We need the head of a small walking toy astronaut: a hollow helmet that a child pushes onto the shoulders and pulls off again, perhaps thirty times, with no tools and under 40 N. Take the middle of its rim as datum, z up, y back, x sideways.

It sits on a flat top at z = 0 whose wall is 1.1 mm thick. The top has two windows, one each side, from x = 8.9 to 10.45 mm and 3.2 mm long, centred on y = 0. Below the windows there is room down to z = -3.5. An upright cell 9 mm across stands 24.8 mm behind the datum. Stay within 17 mm of the axis and 20 mm of height.

The child will lift the whole 45 g figure by it. Indoor use; 100,000 a year.

The helmet has to hold 0.44 N yet let go at a pull, so the snap should be soft and ramped both ways. I mould it in ABS as a dome with a 1.1 mm wall, parted at the rim, 28.4 mm across and drafted toward the crown.

A short hook at the rim would be too stiff. Instead each hook hangs on a blade that joins the dome only from 9.5 mm above the rim upward. That gives 11.2 mm of free length to the barb. The barb must give way by 0.45 mm, so the strain is 1.5 x 1.6 x 0.45 / 11.2² = 0.9 %, low enough for many rebuilds. The hook is 0.9 mm thick below the rim, which leaves it 0.6 mm to spring inward in its window. Its catch is a 50 degree ramp, so pulling bends it free.

Two slides in the mould form the barbs. The head band, ear pads, visor rim, crest and round top socket are moulded on outside.

CAD program (build123d, mm):

```python
"""Helmet."""

import math
from build123d import *

SIDE, PLAN, FRONT = Plane.YZ, Plane.XY, Plane.XZ


def polar(start, length, angle):
    return start[0] + length * math.cos(math.radians(angle)), start[1] + length * math.sin(math.radians(angle))


def bearing(start, end):
    return math.degrees(math.atan2(end[1] - start[1], end[0] - start[0]))


def rect(u0, u1, v0, v1, radius=0):
    return [(u0, v0, radius), (u1, v0, radius), (u1, v1, radius), (u0, v1, radius)]


def bar(at, length, width, angle=0, radius=0):
    """Corners of a rectangle about its middle, with its length at that angle."""
    return [(*polar(polar(at, u * length / 2, angle), v * width / 2, angle + 90), radius) for u, v in ((-1, -1), (1, -1), (1, 1), (-1, 1))]


WALL = 1.1
DRAFT, RIB_DRAFT, BOSS_DRAFT = 1.0, 0.6, 0.5
PLAY = 0.1
BARB_LAND = 0.4  # twice the flat between the ramp and the catch of a barb
RETURN_RAMP = 50  # slope of the catches that a pull undoes, in degrees from the way of the pull
DOME = [(0, 0), (14.2, 0), (13.7, 16.8, 11.2), (0, 16.8)]
VISOR_RIM_R, VISOR_RIM_H = 14.7, 2.2
BAND_Y, BAND_W, BAND_RISE = -2.2, 2.4, 0.7
EAR_W, EAR_H, EAR_R = 8.8, 8.2, 15.1
CREST, CREST_W = [(-9.3, 13), (9.7, 13), (9.3, 18.3, 1.5), (-8.9, 18.3, 1.5)], 1.4
TOP_SOCKET_Y, TOP_SOCKET_D, TOP_SOCKET_BORE, TOP_SOCKET_Z = 3.4, 6.0, 3.8, (13.6, 18.3)
CLIP_X, CLIP_T, CLIP_W, CLIP_LENGTH, CLIP_CATCH, CLIP_BARB = 9.5, 0.9, 3.0, 3.2, 1.3, 0.5
CLIP_FREE, CLIP_ROOT = 9.5, 14.5  # the blade stands free of the dome up to the first


def moved_in(corners, inset):
    """The same corners with every side moved in by inset."""
    out = []
    for before, corner, after in zip(corners[-1:] + corners[:-1], corners, corners[1:] + corners[:1]):
        way_in = bearing(before, corner)
        turn = (bearing(corner, after) - way_in + 180) % 360 - 180
        radius = corner[2] if len(corner) > 2 else 0
        radius = radius and max(radius - math.copysign(1, turn) * inset, 0.2)
        out.append((*polar(corner, inset / math.cos(math.radians(turn / 2)), way_in + turn / 2 + 90), radius))
    return out


def outline(corners, plane=PLAN, inset=0):
    """The sketch of an outline."""
    corners = moved_in(corners, inset)
    with BuildSketch() as sketch:
        Polygon(*[corner[:2] for corner in corners], align=None)
        for u, v, radius in corners:
            if radius:
                fillet(sketch.vertices().sort_by_distance((u, v, 0))[0], radius)
    return plane * sketch.sketch.face()


def block(corners, plane, start, end, lean=DRAFT, inset=0, edge=0):
    """An outline extruded from start to end along its plane's normal. lean is its draft; edge rounds its far rim."""
    way = plane.z_dir * math.copysign(1, end - start)
    foot = Plane(plane.offset(start).origin, z_dir=way)
    with BuildPart() as part:
        extrude(outline(corners, plane.offset(start), inset), abs(end - start), dir=way)
        if lean:
            draft([face for face in part.faces() if abs(face.normal_at().dot(way)) < 0.5], foot, lean)
        if edge > 0.2:
            fillet(part.faces().sort_by(Axis(foot.origin, way))[-1].edges(), edge)
    return part.part


def peg(at, d, start, end, lean=0, plane=SIDE, lead=0, mouth=0):
    """A round boss, pin or hole, d across at its start; lead chamfers its far end, and mouth flares its start."""
    length, way = abs(end - start), math.copysign(1, end - start)
    tip = tapered(d, length, lean) / 2
    foot = [(d / 2 + mouth, 0), (d / 2, mouth)] if mouth else [(d / 2, 0)]
    nose = [(tip, length - lead), (tip - lead, length)] if lead else [(tip, length)]
    axis = Plane(plane.from_local_coords((*at, start)), plane.x_dir, plane.z_dir * way)
    with BuildPart() as part:
        revolve(outline([(0, 0), *foot, *nose, (0, length)], axis * FRONT), Axis(axis.origin, axis.z_dir))
    return part.part


def tapered(size, length, lean=RIB_DRAFT):
    """What draft leaves of a size after that length."""
    return size - 2 * length * math.tan(math.radians(lean))


def ramp_length(barb):
    """How long the return ramp of such a barb is."""
    return barb / math.tan(math.radians(RETURN_RAMP))


def both_sides(shape):
    """A shape and its mirror image across the middle of the figure."""
    return [shape, shape.mirror(SIDE)]


def dome(inset=0):
    with BuildPart() as part:
        _, rim, crown, top = moved_in(DOME, inset)
        revolve(outline([(0, 0), (rim[0] + inset * (DOME[1][0] - DOME[2][0]) / DOME[2][1], 0), crown, (0, top[1])], FRONT))
    return part.part


with BuildPart() as helmet:
    add(dome())
    # Head band, ear pads and the visor's rim
    add(dome(-BAND_RISE) & block(bar((0, BAND_Y), 3 * EAR_R, BAND_W + 0.4), PLAN, 0, 2 * EAR_R / 1.5))
    ear = [(BAND_Y - EAR_W / 2, 0), (BAND_Y + EAR_W / 2, 0), (BAND_Y + EAR_W / 2 - 0.2, EAR_H, EAR_W / 2 - 0.4), (BAND_Y - EAR_W / 2 + 0.2, EAR_H, EAR_W / 2 - 0.4)]
    add(peg((0, 0), 2 * EAR_R, 0, EAR_H, 2 * DRAFT, PLAN) & block(ear, SIDE, -2 * EAR_R, 2 * EAR_R, 0))
    add(peg((0, 0), 2 * VISOR_RIM_R, 0, VISOR_RIM_H, 2 * DRAFT, PLAN) & block(rect(-2 * EAR_R, BAND_Y, 0, EAR_H), SIDE, -2 * EAR_R, 2 * EAR_R, 0))
    # Crest and top socket
    add(block(CREST, SIDE, -CREST_W / 2, CREST_W / 2, 0) & block(bar((0, 0), CREST_W, 2 * EAR_R), PLAN, CREST[0][1], CREST[2][1]))
    add(dome(WALL), mode=Mode.SUBTRACT)
    add(peg((0, TOP_SOCKET_Y), TOP_SOCKET_D, TOP_SOCKET_Z[0], TOP_SOCKET_Z[1], DRAFT, PLAN).cut(dome(WALL)))
    add(peg((0, TOP_SOCKET_Y), TOP_SOCKET_BORE, TOP_SOCKET_Z[1], DOME[2][1] - 0.2, 0, PLAN), mode=Mode.SUBTRACT)
    # Hooks on long blades that snap into the windows in the shoulders' top, and come out at a pull
    back, crest, half = CLIP_X + CLIP_T, CLIP_X + CLIP_T + CLIP_BARB, CLIP_W / 2
    blade = block(rect(CLIP_X, crest + PLAY / 2, -half, half), PLAN, 0, CLIP_ROOT, -BOSS_DRAFT) & dome(WALL / 2)
    web = block(rect(back, EAR_R, -half, half), PLAN, CLIP_FREE, CLIP_ROOT, -BOSS_DRAFT) & dome(WALL / 2)
    land = CLIP_CATCH + ramp_length(CLIP_BARB)
    hook = [(CLIP_X, 0), (CLIP_X, -CLIP_LENGTH), (back - 0.2, -CLIP_LENGTH), (crest, -land - BARB_LAND / 2), (crest, -land), (back, -CLIP_CATCH), (back, 0)]
    for shape in (blade, web, block(hook, FRONT, -half, half, 0)):
        add(both_sides(shape))

result = helmet.part
```
